A small robot arm has its circuit board standing upright behind the base, and this plate carries it. Datum: the middle of the plate's board side, x to the right, y up.

The board is 42 by 33, with M2.5 holes 37 by 28 apart. It sits on four brass hexagon spacers, 5 across flats and 6 long, threaded right through.

On the other side, the base has a dovetail slot along x, centred on the datum: 14.3 wide at its mouth, 17.3 at its floor, 3.75 deep. The plate slides in toward +x. A stop lies at x 8, and a spring catch rises behind the plate's key at x −8.1.

People pull plugs straight off the board with up to 30 N, and nothing may come loose. Indoor use; 1,000 a year.

Thirty newtons straight off the board is the load to design for. Shared by four spacers it is 7.5 N each, too much to trust to a push fit. So each spacer sits in a hexagonal pocket, 1.8 deep, that keeps it from turning, and a countersunk M2.5 screw holds it from behind. The floor under the pocket is 2.2 mm, of which the screw's countersink takes 1.6.

The key is 16 long, 14 at the neck and 17 at the crest, which leaves 0.15 a side in the slot. Printed key upward, the pull acts across the layers, but over 14 × 16 mm that is only 0.13 MPa. The pockets then face down and need support. The key's leading end is tapered by 0.8 mm, so it finds the slot by feel.

The plate is PETG, 50 by 42 and 4 thick. It stands 4 mm or more beyond the board all round, so a knock from the side meets the plate first.

The model, in build123d:

```python
"""Board plate. z = 0 is the face toward the board; the key stands on the other side."""

from build123d import *

FIT = 0.1
LEAD_IN = 0.6
DOVETAIL_NECK = 14
DOVETAIL_W = 17
DOVETAIL_H = 3.6
DOVETAIL_L = 16
DOVETAIL_NOSE = 0.8
PLATE_W = 50
PLATE_H = 42
PLATE_T = 4
PLATE_R = 6
SPACER_AF = 5
SPACER_SUNK = 1.8
SPACER_CLEAR = 2.8
SPACER_HEAD_D = 5.6
SPACER_HEAD_SUNK = 0.2
BOARD_HOLES = (37, 28)
X, Y, Z = Vector(1, 0, 0), Vector(0, 1, 0), Vector(0, 0, 1)
FLIP = Rot(180, 0, 0)
BOARD_CORNERS = [(i * BOARD_HOLES[0] / 2, j * BOARD_HOLES[1] / 2) for i in (-1, 1) for j in (-1, 1)]


def outline(points):
    """A closed outline; a third number rounds that corner."""
    with BuildSketch() as sketch:
        Polygon(*[p[:2] for p in points], align=None)
        for u, v, radius in (p for p in points if len(p) == 3):
            fillet(sketch.vertices().sort_by_distance((u, v, 0))[0], radius)
    return sketch.sketch


def both_sides(points):
    """The right half of an outline, and its mirror image."""
    return points + [(-p[0], *p[1:]) for p in reversed(points)]


def hexagons(across_flats, places, rotation=0):
    with BuildSketch() as sketch:
        with Locations(*places):
            RegularPolygon(across_flats / 2, 6, major_radius=False, rotation=rotation)
    return sketch.sketch


def prism(sketch, axis, start, end, mode=Mode.ADD):
    """Extrudes a sketch along an axis. Its own axes are (y, z) along "x", (x, z) along "y", (x, y) along "z"."""
    plane, way = {"x": (Plane.YZ.offset(start), X), "y": (Plane.XZ.offset(-start), Y), "z": (Plane.XY.offset(start), Z)}[axis]
    extrude(plane * sketch, abs(end - start), dir=way if end > start else -way, mode=mode)


def dovetail(play=0.0):
    """Section of the board plate's key: across it, and out of the plate's face."""
    return both_sides([(DOVETAIL_NECK / 2 + play, 0), (DOVETAIL_W / 2 + play, DOVETAIL_H + play)])


with BuildPart() as plate:
    with BuildSketch():
        RectangleRounded(PLATE_W, PLATE_H, PLATE_R)
    extrude(amount=-PLATE_T)
    chamfer(plate.edges().filter_by(Plane.XY), LEAD_IN)
    key, nose = (outline([(across, -PLATE_T - out) for across, out in dovetail(-less)]) for less in (0, DOVETAIL_NOSE))
    prism(key, "x", -DOVETAIL_L / 2, DOVETAIL_L / 2 - DOVETAIL_NOSE)
    loft([Plane.YZ.offset(DOVETAIL_L / 2 - DOVETAIL_NOSE) * key.face(), Plane.YZ.offset(DOVETAIL_L / 2) * nose.face()], ruled=True)
    prism(hexagons(SPACER_AF + 2 * FIT, BOARD_CORNERS, 30), "z", -SPACER_SUNK, 0, Mode.SUBTRACT)
    chamfer([e for wire in plate.faces().sort_by(Axis.Z)[-1].inner_wires() for e in wire.edges()], LEAD_IN / 2)
    with Locations(*[Pos(x, y, -PLATE_T) * FLIP for x, y in BOARD_CORNERS]):
        CounterSinkHole(SPACER_CLEAR / 2, SPACER_HEAD_D / 2 + SPACER_HEAD_SUNK, PLATE_T, 90)

result = plate.part
```
